Before each cut, two clamps on opposite sides lock a rotary table's 400 mm platen to its head. You are designing the piece that each clamp's nut presses down.

Use the platen's rim and its bearing face as datums. The rim has a groove 8 mm deep, from 11 to 22 mm above the bearing face. Outside the rim, level with the bearing face, the head has a flat iron pad, 32 mm wide, with a round end 52 mm out. An M12 stud stands on it 16 mm from the rim and is 36 mm tall, including room for a 2.5 mm washer and a 10.8 mm nut.

The nut is tightened to 40 N·m, which pulls 40 / (0.2 × 0.012) = 16.7 kN. As much of that as possible should reach the platen. With the nut slack the platen must turn past freely. Coolant and chips are everywhere. Eighty a year.

This is a short lever: nose in the groove, heel on the pad, stud between. The heel bears only on its last 9 mm, because the underside is relieved by 1 mm. That puts it about 29 mm behind the stud, while the nose presses about 20 mm in front. The nose therefore gets 29 / 49 = 59% of the pull, or 10 kN.

The nose is 9 mm thick in an 11 mm groove and stops 0.5 mm short of its floor. The body stays 1 mm off the rim. With the nut slack, nothing holds the platen.

Bending is worst across the 12.5 mm stud hole: 10 kN × 20 mm on a section 15.5 wide and 19 high gives about 210 N/mm². C45 takes that.

The shoe is 28 mm wide and 20 mm high, so washer and nut fit on the stud. It is milled from rectangular bar, with the heel's corners rounded to follow the pad, then tumbled and blackened.

The model, in OpenSCAD:

```openscad
// Clamp shoe. Its nose presses the lip of the rim groove onto the bearing face.
// x runs outward from the stud's axis, so the rim is at x = -16; z = 0 is level with the bearing face.

$fn = 96;

CLOSE_12 = 12.5;
PLATEN_D = 400;
RIM_GROOVE_Z = [11, 22];
RIM_GROOVE_DEPTH = 8;
CLAMP_R = 216;
CLAMP_HEEL = 34;
SHOE_W = 28;
SHOE_H = 20;
SHOE_HEEL_L = 9;
SHOE_RELIEF = 1;
SHOE_CORNER = 8;
eps = 0.1;

rim = PLATEN_D / 2 - CLAMP_R;
lip = RIM_GROOVE_Z[0];
nose = rim - RIM_GROOVE_DEPTH + 0.5;
throat = rim + SHOE_RELIEF;
heel = CLAMP_HEEL - SHOE_HEEL_L;

module side() {
    polygon([
        [nose, lip], [throat, lip], [throat, SHOE_RELIEF], [heel, SHOE_RELIEF],
        [heel, 0], [CLAMP_HEEL, 0], [CLAMP_HEEL, SHOE_H], [nose, SHOE_H]
    ]);
}

// Seen from above: rounded at the heel, open past the nose.
module plan() {
    difference() {
        hull() {
            translate([nose - eps, -SHOE_W / 2])
                square([eps, SHOE_W]);
            for (s = [-1, 1])
                translate([CLAMP_HEEL - SHOE_CORNER, s * (SHOE_W / 2 - SHOE_CORNER)])
                    circle(r = SHOE_CORNER);
        }
        circle(d = CLOSE_12);
    }
}

module shoe() {
    intersection() {
        rotate([90, 0, 0])
            linear_extrude(height = SHOE_W + 2 * eps, center = true)
                side();
        translate([0, 0, -eps])
            linear_extrude(height = SHOE_H + 2 * eps)
                plan();
    }
}

shoe();
```
